The controls of a solvent cabinet sit in a box purged with nitrogen, because the room beside it may hold flammable vapour. This is the box's left wall.

- Sizes in mm: depth from the cabinet's front face, height from the floor.
- Behind, it meets the box's back at depth 338.5. It runs from height 295, level with the underside of the box's floor, to the roof at 2,000.
- In front it meets a door strip at depth 33, up to height 1,600, and above the doorway the front sheet at depth 2.
- Two frame rails cross at depth 2 to 42, heights 1,600 to 1,640 and 1,960 to 2,000. Their corners are rounded to a radius of 4.
- The finished box is lowered in 44 behind its place, then pushed forward.
- Through it pass an M25 gland (depth 286, height 890), an M12 gland (286, 1,300) and two M14 hose unions (200, 1,780 and 100, 1,801).
- Gas-tight at 200 Pa. All neighbours are 304 stainless.
- 40 cabinets a year.

The wall has to keep vapour out, so every edge must end where it can be seam-welded. It is one flat piece of 1.5 mm 304 sheet, cut by laser, which makes the notches and holes in the same pass.

The purge presses on about 0.53 m²: 200 Pa x 0.53 m² = 106 N. With all edges welded, flat sheet is enough.

The outline follows its neighbours. Up to the doorway's head the front edge stands at depth 33, against the back of the door strip. Above, a tongue runs forward between the two rails to the front sheet. The notches for the rails are open to the front, so the box can be pushed forward 44 mm into place. They leave 1 mm beside each rail, which lets the tongue enter and is filled by the weld. At the rails' rounded corners the gap grows to 2.4 mm, and the welder must bridge it with filler rod.

Holes of 25.5, 12.5 and 14.5 mm give the M25, M12 and M14 threads 0.5 mm of clearance. Nuts hold the fittings, so the thin sheet needs no threads.

CAD program (CadQuery, mm):

```python
"""Left enclosure wall, drawn lying flat: x is the depth, y the height, and z runs from the outer face into the box."""

import cadquery as cq

TOP = 2000
TUBE = 40
SKIN = 1.5
SHEET = 2
SILL, LINTEL = 295, 1600
INSIDE = SHEET + TUBE
EAVES = TOP - TUBE
BOX_D = 340
NOTCH_PLAY = 1  # above and below the rails that these walls are notched for; the seam fills it
STOP_T = 4
STOP_Y = 29
CAM_Y = STOP_Y + STOP_T
DIAL_AT = (1759, 1801)
MOUNT_T = 2.5
MOUNT_Z = 995
MOUNT_OFF = 20
MOUNT_Y = BOX_D - SKIN - MOUNT_OFF - MOUNT_T
BRANCH_ROWS = (520, 305, 105, -105, -290, -440)
WIRE_LEVEL = 30  # the two glands lie level with the box's wires, this far in front of its mounting plate
WIRE_Y = MOUNT_Y - WIRE_LEVEL
GLAND_HOLE = 25.5
SMALL_GLAND_HOLE = 12.5
BULKHEAD_HOLE = 14.5
SIDE_GLANDS = {"scanner": (WIRE_Y, MOUNT_Z + BRANCH_ROWS[1]), "sensor": (WIRE_Y, MOUNT_Z + BRANCH_ROWS[3])}  # depth, height
BULKHEADS = {"purge": (200, 1780), "dial": (100, DIAL_AT[1])}  # depth, height


def enclosure_wall():
    """It is notched for the doorway's stop strip and for two rails, and butts on these and on the front"""
    wall = (
        cq.Workplane("XY")
        .moveTo(SHEET, SILL)
        .rect(BOX_D - SKIN - SHEET, TOP - SILL, centered=False)
        .extrude(SKIN)
    )
    for low, high, edge in ((SILL, LINTEL, CAM_Y), (LINTEL, LINTEL + TUBE, INSIDE), (EAVES, TOP, INSIDE)):
        notch = (
            cq.Workplane("XY")
            .moveTo(0, low - NOTCH_PLAY)
            .rect(edge, high - low + 2 * NOTCH_PLAY, centered=False)
            .extrude(SKIN)
        )
        wall = wall.cut(notch)
    return wall


def make_left_enclosure_wall():
    return (
        enclosure_wall()
        .faces(">Z")
        .workplane(origin=(0, 0, SKIN))
        .pushPoints([SIDE_GLANDS["sensor"]])
        .hole(GLAND_HOLE)
        .pushPoints([SIDE_GLANDS["scanner"]])
        .hole(SMALL_GLAND_HOLE)
        .pushPoints(list(BULKHEADS.values()))
        .hole(BULKHEAD_HOLE)
    )


result = make_left_enclosure_wall()
```
